- Holds a soft air filter over the pressure sensor on a drone's circuit board, clear of the sensor's port.
- The sensor is 2 × 2.5 mm and stands 0.95 mm above the board; its centre is the datum.
- The filter is a foam disc, 6.8 mm across, with no adhesive of its own. It lies centred on top.
- Air must reach the port through the filter, and not from the sides.
- Board and filter are both joined to this piece by hand, without heat or liquid near the sensor.
- It carries only the filter, in a craft that vibrates; dry rooms. One per craft, 50,000 a year.

Both neighbours have to stick to it without liquid or heat, so it is cut from foam tape with adhesive on both faces. The tape's foam must be closed-cell: open cells would let air in from the sides. A steel-rule die cuts outline and hole, and the hole also takes the adhesive away from over the sensor.

The sensor measures 3.2 mm over its corners. A 3.8 mm hole clears them by 0.3 mm, enough for placing by hand. The tape is 1.5 mm thick, so the filter hangs 1.5 − 0.95 = 0.55 mm above the sensor and air can spread over the port. The outside matches the filter at 6.8 mm, which leaves a band 1.5 mm wide to hold it and to close the sides.

The model, in build123d:

```python
"""Foam ring. Adhesive on both faces; it stands round the barometer and holds the foam clear of its port."""

from build123d import *

FOAM_D = 6.8
FOAM_HOLE, FOAM_RING_T = 3.8, 1.5  # room for the BMP280, 2 x 2.5 x 0.95, and for air over its port
outside = FOAM_D
inside = FOAM_HOLE
low = 0
high = FOAM_RING_T

with BuildPart() as part:
    with BuildSketch(Plane.XY.offset(low)):
        Circle(outside / 2)
        Circle(inside / 2, mode=Mode.SUBTRACT)
    extrude(amount=high - low)

result = part.part
```
